- A second barrier between a live power board and the earthed chassis wall behind it, in case a loose strand or long solder tail bridges the 9 mm gap. The board's link reaches 775 V before it trips.
- Datum: y from the drive's front, z from its bottom, on the wall's flat face.
- Free field: y = 13.5 to 176, between cable grommets that end at z = 43.2 and board posts that start at z = 156.1.
- A power module passes through a window in the wall, 67 mm along y and 63 mm along z, with 4 mm corners, centred at (71, 102).
- Two M4 screws with 8 mm heads, at (29, 54) and (141, 54), must clamp metal to metal.
- The wall may reach 80 °C. Flame class V0.
- Yearly need: 3,000.

The barrier has to stay put without taking up the gap, so it is a film stuck to the wall: self-adhesive polycarbonate, V0, which bears 80 °C. At 0.5 mm it stands many times 775 V and is stiff enough to be laid down flat by hand. A steel-rule die cuts outline and openings in one stroke.

It measures 168 × 209 mm over all, from y = 6.5 to 174.5 and z = 4 to 213, because the board runs from z = 9 to 214. A plain rectangle in the free field, 154 × 109 mm, would back only z = 45 to 154: the live pins of the terminals at y = 11, of the lowest capacitor at z = 40 and of the auxiliary supply at z = 177 to 200 would face bare metal.

The outline leaves out the upper front corner, where there is no board, and steps round the posts, the rear grommet and the air outlet that it meets at its edges. A closed hole there would leave strips of film too thin to last. At least 0.8 mm stays free round everything that stands on the wall, so the sheet can be placed by eye, over the posts. The corners are rounded to 3 mm, since sharp ones peel first.

The module's opening follows the window exactly, so the wall is covered right up to its edge. Round the two screws, and a third like them at (141, 196), 10 mm holes leave 1 mm beside the heads. No film is trapped in the joint, where it would creep and loosen the screw. Three board posts get the same holes. The front grommet and the two bosses below it stand under 2 mm apart, so they share one opening of 22 × 29 mm; the headers behind it carry only 24 V.

In front of y = 13.5 the fascia carries the wall's flat face on to y = 10; the film's last 3.5 mm stand out over a groove, unstuck, which it is stiff enough to do.

CAD program (CadQuery, mm):

```python
"""Insulating sheet. x and y here are the brief's y and z; z = 0 lies on the wall."""

import cadquery as cq

SINK_SCREWS = [(y, z) for y in (29, 141) for z in (54, 196)]
POSTS = [(72, 15), (28, 160), (100, 160)]  # the board's posts inside the outline
SHEET = [(6.5, 9), (23, 9), (23, 20), (33, 20), (33, 4),  # round the lower front post
         (140.5, 4), (140.5, 25.5), (174.5, 25.5),  # round the rear grommet and the post beside it
         (174.5, 202), (161, 202), (161, 213), (61, 213), (61, 202), (43.5, 202),  # between the upper posts
         (43.5, 172.5), (20.5, 172.5), (20.5, 157), (13.5, 157), (13.5, 172.5), (6.5, 172.5)]  # round the air outlet
BOSSES, BOSSES_AT = (22, 29), (90, 30)  # opening for the front grommet and the two bosses below it
MODULE, MODULE_AT, MODULE_SCREWS = (48, 57, 12), (71, 102), 53  # EasyPIM 2B
FILM_T = 0.5
MODULE_WINDOW = (MODULE_SCREWS + 14, MODULE[1] + 6)

sheet = cq.Workplane("XY").polyline(SHEET).close().extrude(FILM_T).edges("|Z").fillet(3)
module_window = cq.Workplane("XY").center(*MODULE_AT).rect(*MODULE_WINDOW).extrude(FILM_T).edges("|Z").fillet(4)
bosses_window = cq.Workplane("XY").center(*BOSSES_AT).rect(*BOSSES).extrude(FILM_T).edges("|Z").fillet(4)
holes = (
    cq.Workplane("XY")
    .pushPoints([p for p in SINK_SCREWS if p != (29, 196)] + POSTS)  # that screw lies beyond the sheet
    .circle(5)
    .extrude(FILM_T)
)

result = sheet.cut(module_window).cut(bosses_window).cut(holes)
```
